This is the floor of a film-stretching unit that hangs on a mast. Coordinates: X from the unit's mounting face, Y from the mast's centre plane.

- Shell of steel sheet, standing on top: front wall at X 0, ending at Y 127 in a flange 60 wide; side at Y -135; rear at X 264, only as far as Y -89; corner radii 35 and 45.
- Roller bearing units at (195, 76) and (195, -45): two M6 screws each, 53 apart along X, from above.
- Pivot bushes, 14 press fit: (62, -20), (250, -72).
- Idler studs, M6 from below: (125, 92), (126, -113), (194, -116).
- Roll spindle, M8 from below: (212, 261), carrying 20 kg.
- Foot guard below, hung on 10 mm sleeves that slide through: (75, -121), (235, -110), (25, 100), (240, 205).
- Its switches, threaded M12 x 1: (120, -65), (75, 180), (300, 150).

300 a year.

The floor's value is that it places rollers, pivots and spindle relative to each other, so everything goes into one flat plate: 6 mm S235, laser-cut, then drilled, tapped and reamed. It welds to the shell without a fold.

Six millimetres gives six turns for the M6 screws and the M12 x 1 switches, so none needs a nut for strength. The bush holes are reamed to 14. The guard's sleeves get 10.6 holes, loose enough for the guard to tilt.

The outline follows the shell on three sides, then reaches out round the spindle, with a small ear for the switch at X 300. The spindle overhangs the welded walls by about 200. Taken as a strip 250 wide, the plate sees 40 N m, or 27 MPa, and sags about 0.6. That leans the top of a half-metre spindle by some 2 mm, which an unwinding roll tolerates.

CAD program (build123d, mm):

```python
"""Carriage base. x is 550 at the mounting face, y is 0 at the mast's centre plane, and the underside is on z = 0."""

import math
from build123d import *

X, Y, Z = Vector(1, 0, 0), Vector(0, 1, 0), Vector(0, 0, 1)
SIDES = (-1, 1)  # toward the front wall, toward the rear
CLEAR = {3: 3.4, 4: 4.5, 5: 5.5, 6: 6.6, 8: 9, 10: 11, 12: 13.5}  # clearance holes
CAR_X = (550, 814)
CAR_Y = (-135, 133)
CAR_PLATE_T = 6
CAR_R = (35, 45)
SLOW, FAST = (745, 76), (745, -45)
UNIT_HOLES = 53
FIXED_IDLERS = [(675, 92), (676, -113), (744, -116)]
DANCER_PIVOT = (612, -20)
GATE_HINGE = (800, -72)
SPINDLE = (762, 261)
TRIP_PINS = [(625, -121), (785, -110), (575, 100), (790, 205)]
SPACER = (6.4, 10, 20)
TRIP_SWITCHES = [(670, -65), (625, 180), (850, 150)]


def pair(centre, pitch):
    return [(centre[0] + s * pitch / 2, centre[1]) for s in SIDES]


def at(point, way=Z, x=None):
    """A place whose z axis points along way."""
    return Location(Plane(origin=point, z_dir=way, x_dir=x or (Y if abs(Vector(way).X) > 0.99 else X - Vector(way) * Vector(way).X)))


def outline(*corners):
    """A face through corners (u, v), or (u, v, radius) where one is rounded."""
    runs = []
    for k, corner in enumerate(corners):
        a, p, b = (Vector(*corners[(k + j) % len(corners)][:2]) for j in (-1, 0, 1))
        if len(corner) < 3 or not corner[2]:
            runs.append([p])
            continue
        u, v = (a - p).normalized(), (b - p).normalized()
        half = math.acos(u.dot(v)) / 2
        reach = corner[2] / math.tan(half)
        runs.append([p + u * reach, p + (u + v).normalized() * corner[2] * (1 / math.sin(half) - 1), p + v * reach])
    edges = []
    for run, following in zip(runs, runs[1:] + runs[:1]):
        if len(run) == 3:
            edges.append(Edge.make_three_point_arc(*run))
        if (run[-1] - following[0]).length > 1e-6:
            edges.append(Edge.make_line(run[-1], following[0]))
    face = Face(Wire(edges))
    return face if face.normal_at().Z > 0 else -face


BASE = (Align.CENTER, Align.CENTER, Align.MIN)
CUT = Mode.SUBTRACT


def along_z(face, z0, z1, mode=Mode.ADD):
    extrude(Plane.XY.offset(z0) * face, z1 - z0, dir=Z, mode=mode)


def bosses(d, length, way, points, mode=Mode.ADD):
    with Locations(*[at(p, way) for p in points]):
        Cylinder(d / 2, length, align=BASE, mode=mode)


def holes(d, depth, way, points):
    bosses(d, depth, way, points, CUT)


def make_flat(face, t, *drilled):
    """A flat plate on z = 0, with holes (diameter, centres)."""
    with BuildPart() as plate:
        along_z(face, 0, t)
        for d, centres in drilled:
            holes(d, t, Z, centres)
    return plate.part


UNIT_SCREWS_XY = pair(SLOW, UNIT_HOLES) + pair(FAST, UNIT_HOLES)


def carriage_plan(*rear):
    """The shell's outline, and from it the corners round the spindle."""
    return outline((CAR_X[0], CAR_Y[0], CAR_R[0]), (CAR_X[1], CAR_Y[0], CAR_R[1]), *rear, (CAR_X[0], CAR_Y[1] + 6, 20))


(x, y), (u, v) = SPINDLE, TRIP_SWITCHES[2]
face = carriage_plan((CAR_X[1], v - 18, 6), (u + 18, v - 18, 14), (u + 18, v + 18, 14), (CAR_X[1], v + 50, 20), (CAR_X[1], y + 58, 55), (x - 45, y + 58, 55))

result = make_flat(face, CAR_PLATE_T, (6, UNIT_SCREWS_XY), (14, [DANCER_PIVOT, GATE_HINGE]), (CLEAR[6], FIXED_IDLERS), (CLEAR[8], [SPINDLE]), (SPACER[1] + 0.6, TRIP_PINS), (12, TRIP_SWITCHES))  # M6, M12 x 1
```
